Behind the brake of a 60 mm square servo motor, one piece carries the rear bearing, the brake and the encoder. Datum: front face z = 0; the rear face is at z = −17. Angles run from +x.

- Front: housing bore 55 mm, with an O-ring round it.
- Brake: 50 mm across, back at z = −8, three M3 × 10 screws on radius 21.5 mm at 75°, 195°, 315°; 1.1 Nm.
- Bearing 10 × 26 × 8 from z = −16.5 to −8.5; 79 N radially. It must slide but not creep. A wave washer 25.6 mm across pushes it forward with 105 N from 1.6 mm of room.
- Encoder support: 32 mm bore, M2.5 screws on radius 21.5 mm at 15°, 135°, 255°.
- Cover: M2.5 screws on radius 31.75 mm at 31.5° and every 90°.
- Tie screws M3: same radius, from 58.5°, heads seated at z = −11.5.
- M5 heads, 8.5 mm, pass the corners at ±24.75 mm.
- 40,000 a year.

Three groups must line up with the bearing, so their fits are turned into one A380 die casting: a 54.97 mm spigot for the housing, a 50.04 mm recess for the brake and a 31.97 mm boss for the encoder.

The bearing seat is 26.01 mm, a sliding fit. An O-ring groove 0.8 mm deep squeezes a 1 mm cord on the outer ring and stops it creeping. Below the seat, a floor with a 19 mm opening supports the wave washer.

Pockets cored from the rear, 6 mm deep, leave a 3 mm floor and about 4 mm round the bearing. Radial bars between them carry the screws: 8.6 mm wide where the brake screws' 6 mm counterbores go in, 5.5 mm at the encoder's threads. The counterbores sink the brake screws' heads below the encoder's face and leave 5 mm under them, so 5 mm of each screw reaches the brake.

Open corner pockets take the tie screws' heads.

The part in build123d (millimetres):

```python
"""Rear bracket. Origin: the middle of its front face. It carries the brake in front and the encoder behind."""

from functools import cache
from math import copysign, cos, radians, sin, tan
from build123d import *

BRACKET_FRONT_Z = 39
BRACKET_REAR_Z = 22
SIDE = 60
FLUTE_R = 4.5
RIDGE_R = 3
DRAFT = 1
CORE_DRAFT = 3
LEAD_IN = 0.3
TIE_R, TIE_ANGLE = 31.75, 58.5
TIE_D = 3
SPIGOT_D, SPIGOT_H, SPIGOT_PLAY = 55, 3, 0.03
CLEARANCE = {2: 2.4, 2.5: 2.9, 3: 3.4}  # holes for screws, ISO 273 medium
MOUNT_PCD = 70
REAR_BEARING = (10, 26, 8, 15.1)  # 6000 ZZ
REAR_BEARING_Z = 22.5
CREEP_GROOVE_Z, CREEP_GROOVE_W, CREEP_GROOVE_DEPTH = 27.5, 1.4, 0.8  # an O-ring keeps the floating ring from creeping
WAVE_ROOM = 1.6
BRAKE_Z = 31
BRAKE_D = 50
BRAKE_SCREW_R = 21.5
BRAKE_MOUNT_ANGLE = 75
HOUSING_BORE = 52.4
BRACKET_L, BRAKE_PILOT_H, BRAKE_PLAY = BRACKET_FRONT_Z - BRACKET_REAR_Z, 2, 0.04
BOSS_D, BOSS_H, BOSS_OPENING_D, BEARING_FLOAT = 32, 2.5, 19, 0.01
BRACKET_POCKET_R, BRACKET_POCKET_DEPTH, BRACKET_BAR_W = (17.2, 26.2), 6, (8.6, 5.5)
TIE_POCKET_D, TIE_SEAT_Z = 6.5, 27.5
BRAKE_HEAD_D, BRAKE_HEAD_DEPTH = 6, 4
SUPPORT_SCREW_R, SUPPORT_SCREW_ANGLE = 21.5, 15
COVER_SCREW_ANGLE = 90 - TIE_ANGLE
COVER_THREAD = 6.5
STANDING = (Align.CENTER, Align.CENTER, Align.MIN)
HANGING = (Align.CENTER, Align.CENTER, Align.MAX)


def polar(radius, angle):
    return radius * cos(radians(angle)), radius * sin(radians(angle))


def circle_of(radius, count, start=0):
    return [polar(radius, start + k * 360 / count) for k in range(count)]


def slope(angle):
    return tan(radians(angle))


TIE_HOLES = circle_of(TIE_R, 4, TIE_ANGLE)
MOUNT_HOLES = circle_of(MOUNT_PCD / 2, 4, 45)
COVER_HOLES = circle_of(TIE_R, 4, COVER_SCREW_ANGLE)
BRAKE_MOUNT_HOLES = circle_of(BRAKE_SCREW_R, 3, BRAKE_MOUNT_ANGLE)
SUPPORT_HOLES = circle_of(SUPPORT_SCREW_R, 3, SUPPORT_SCREW_ANGLE)
FLUTE_AT = MOUNT_HOLES[0][0] - FLUTE_R


def fluted_corners(inset=0):
    """Corners of the body's section as (x, y, radius), counter-clockwise."""
    flat, flute = SIDE / 2 - inset, FLUTE_AT - inset
    quarter = [(flat, flute, RIDGE_R - inset), (flute, flute, FLUTE_R + inset), (flute, flat, RIDGE_R - inset)]
    return [(*(x * c - y * s, x * s + y * c), r) for c, s in ((1, 0), (0, 1), (-1, 0), (0, -1)) for x, y, r in quarter]


def rounded(corners):
    """A polygon through corners (x, y) or (x, y, radius)."""
    with BuildSketch() as outline:
        Polygon(*[corner[:2] for corner in corners], align=None)
        for x, y, radius in (corner for corner in corners if len(corner) == 3):
            fillet(outline.vertices().sort_by_distance((x, y, 0))[0], radius)
    return outline.sketch


@cache
def fluted(inset=0):
    return rounded(fluted_corners(inset))


def turned(corners):
    """Half a section through corners (radius, z), to revolve about Z."""
    return Plane.XZ * rounded(corners)


def drafted(outline, height, angle):
    """A prism along z that narrows away from its outline by the draft angle."""
    base = Plane(outline.faces()[0].center(), z_dir=(0, 0, copysign(1, height)))
    prisms = [Solid.extrude(face, (0, 0, height)) for face in outline.faces()]
    return [prism.draft(prism.faces().filter_by(Axis.Z, reverse=True), base, angle) for prism in prisms]


def sectors(radii, bars, corner_r):
    """A ring that radial bars (angle, width) divide into pockets."""
    with BuildSketch() as pockets:
        Circle(radii[1])
        Circle(radii[0], mode=Mode.SUBTRACT)
        for angle, width in bars:
            Rectangle(SIDE, width, rotation=angle, align=(Align.MIN, Align.CENTER), mode=Mode.SUBTRACT)
        fillet(pockets.vertices(), corner_r)
    return pockets.sketch


def corner_pockets(angle, diameter):
    """Room for four screw heads, cut out of the ridges."""
    x, y = polar(TIE_R, angle)
    with BuildSketch() as pockets:
        with PolarLocations(0, 4):
            with Locations((x + diameter / 2, y + diameter / 2)):
                RectangleRounded(2 * diameter, 2 * diameter, diameter / 2)
    return pockets.sketch


def cored(outline, depth, floor_r, angle=CORE_DRAFT):
    """Drafted pockets above an outline, with rounded floors."""
    return [pocket.fillet(floor_r, pocket.edges().group_by(Axis.Z)[-1]) for pocket in drafted(outline, depth, angle)]


def bracket_pockets(stock=0):
    """Cored from the rear: pockets between the screws' bars, and room for the tie screws' heads."""
    rear = Pos(0, 0, -BRACKET_L - stock)
    bars = [(angle + k * 120, width) for angle, width in zip((BRAKE_MOUNT_ANGLE, SUPPORT_SCREW_ANGLE), BRACKET_BAR_W) for k in range(3)]
    widen = stock * slope(CORE_DRAFT)
    pockets = sectors((BRACKET_POCKET_R[0] - widen, BRACKET_POCKET_R[1] + widen), [(angle, width - 2 * widen) for angle, width in bars], 2 + widen)
    heads = corner_pockets(TIE_ANGLE, TIE_POCKET_D + 2 * widen)
    return [*cored(rear * pockets, BRACKET_POCKET_DEPTH + stock, 1), *drafted(rear * heads, TIE_SEAT_Z - BRACKET_REAR_Z + stock, CORE_DRAFT)]


floor, end = BRAKE_Z - BRACKET_FRONT_Z, -BRACKET_L - BOSS_H
seat_r, seat_end = (REAR_BEARING[1] + BEARING_FLOAT) / 2, REAR_BEARING_Z - WAVE_ROOM - BRACKET_FRONT_Z
pilot_r, pilot_top = (BRAKE_D + BRAKE_PLAY) / 2, floor + BRAKE_PILOT_H
with BuildPart() as bracket:
    add(drafted(fluted(), -BRACKET_L, DRAFT))
    Cylinder((SPIGOT_D - SPIGOT_PLAY) / 2, SPIGOT_H, align=STANDING)
    chamfer(bracket.edges().sort_by(Axis.Z)[-1], LEAD_IN)
    with Locations((0, 0, -BRACKET_L)):
        Cylinder((BOSS_D - SPIGOT_PLAY) / 2, BOSS_H, align=HANGING)
    chamfer(bracket.edges().sort_by(Axis.Z)[0], LEAD_IN)
    bore = [(0, SPIGOT_H), (HOUSING_BORE / 2, SPIGOT_H), (HOUSING_BORE / 2, pilot_top), (pilot_r + LEAD_IN, pilot_top), (pilot_r, pilot_top - LEAD_IN), (pilot_r, floor),
            (seat_r + LEAD_IN, floor), (seat_r, floor - LEAD_IN), (seat_r, seat_end), (BOSS_OPENING_D / 2, seat_end), (BOSS_OPENING_D / 2, end), (0, end)]
    revolve(turned(bore), Axis.Z, mode=Mode.SUBTRACT)
    with Locations((0, 0, CREEP_GROOVE_Z - BRACKET_FRONT_Z)):
        Cylinder(REAR_BEARING[1] / 2 + CREEP_GROOVE_DEPTH, CREEP_GROOVE_W, mode=Mode.SUBTRACT)
    rear = Pos(0, 0, -BRACKET_L)
    add(bracket_pockets(), mode=Mode.SUBTRACT)
    with Locations(*TIE_HOLES):
        Hole(CLEARANCE[TIE_D] / 2)
    with Locations(*SUPPORT_HOLES):
        Hole(2.5 / 2)
    with Locations(*[rear * Pos(x, y) * Rot(180, 0, 0) for x, y in BRAKE_MOUNT_HOLES]):
        CounterBoreHole(CLEARANCE[3] / 2, BRAKE_HEAD_D / 2, BRAKE_HEAD_DEPTH)
    with Locations(rear):
        with Locations(*COVER_HOLES):
            Cylinder(2.5 / 2, COVER_THREAD + 1.5, align=STANDING, mode=Mode.SUBTRACT)

result = bracket.part
```
